Close to the floor, a drive chain needs a case, and this part is the case's outboard wall. With the wheel axle as datum, x forward and z up, the floor is at z = −300 and the wall must stay 40 mm above it; the chain fills a circle of 239 mm radius round the axle and one of 119 mm round (643, 45), which shifts up to 25 mm forward, a turning hub 370 mm across passes through the wall at the axle, and a 3 mm floor strip is welded to the wall along (−260, 210), (−260, −123), (−135, −248), (100, −248), (825, −54) and (825, 210). The case is lifted on from below with chain and hub in place, hangs by a 260 mm high lug at x = 376, and is needed 40 times a year.

The wall only keeps dirt and feet off the chain and carries the case's own weight, so 3 mm S235 sheet is enough. It is laser cut flat, with no folds.

Its outline follows the floor strip and stands 6 mm outside the strip's centre line, which leaves a land for the fillet weld. The lowest edge comes to z = −254, 46 mm above the floor. The front part of the lower edge rises at 15 degrees with the chain's lower run.

The hub is already in place when the case goes on, so a closed hole is no use. A notch 384 mm wide, open at the top and round at the bottom, lets the wall rise past it and leaves about 7 mm of clearance. Under the notch 62 mm of wall remains, which the floor strip stiffens. Forward of it the wall is unbroken, so the lug has its full height to weld to.

The part in FreeCAD (millimetres):

```python
"""Chain guard."""

import math
import FreeCAD as App
import Part
from FreeCAD import Vector

T3 = 3.04
CARRIER_D = 368
GUARD_TOP = 210
GUARD_LAND = 6
GUARD_BACK = -260
GUARD_FRONT = 825
GUARD_DEEP = 248
GUARD_HEEL = 125
GUARD_TOE = 100
GUARD_RISE = 15
GUARD_LINE = [(GUARD_BACK, GUARD_TOP), (GUARD_BACK, GUARD_HEEL - GUARD_DEEP), (GUARD_BACK + GUARD_HEEL, -GUARD_DEEP), (GUARD_TOE, -GUARD_DEEP),
              (GUARD_FRONT, (GUARD_FRONT - GUARD_TOE) * math.tan(math.radians(GUARD_RISE)) - GUARD_DEEP), (GUARD_FRONT, GUARD_TOP)]


def make_guard_wall():
    """About the wheel axle, drawn flat: x is forward, and y is the height that the brief calls z.

    Outboard, its notch passes the sprocket carrier from below."""
    points = [Vector(x, y, 0) for x, y in GUARD_LINE]
    outline = Part.Face(Part.makePolygon(points + points[:1]))
    outline = outline.makeOffset2D(GUARD_LAND, join=2)
    wall = outline.extrude(Vector(0, 0, T3))

    r = (CARRIER_D + 16) / 2
    arc = Part.Arc(Vector(-r, 0, 0), Vector(0, -r, 0), Vector(r, 0, 0)).toShape()
    sides = Part.makePolygon([Vector(r, 0, 0), Vector(r, 2 * GUARD_TOP, 0), Vector(-r, 2 * GUARD_TOP, 0), Vector(-r, 0, 0)])
    notch = Part.Face(Part.Wire([arc] + sides.Edges)).extrude(Vector(0, 0, T3))
    return wall.cut(notch)


result = make_guard_wall()
Part.show(result)
```
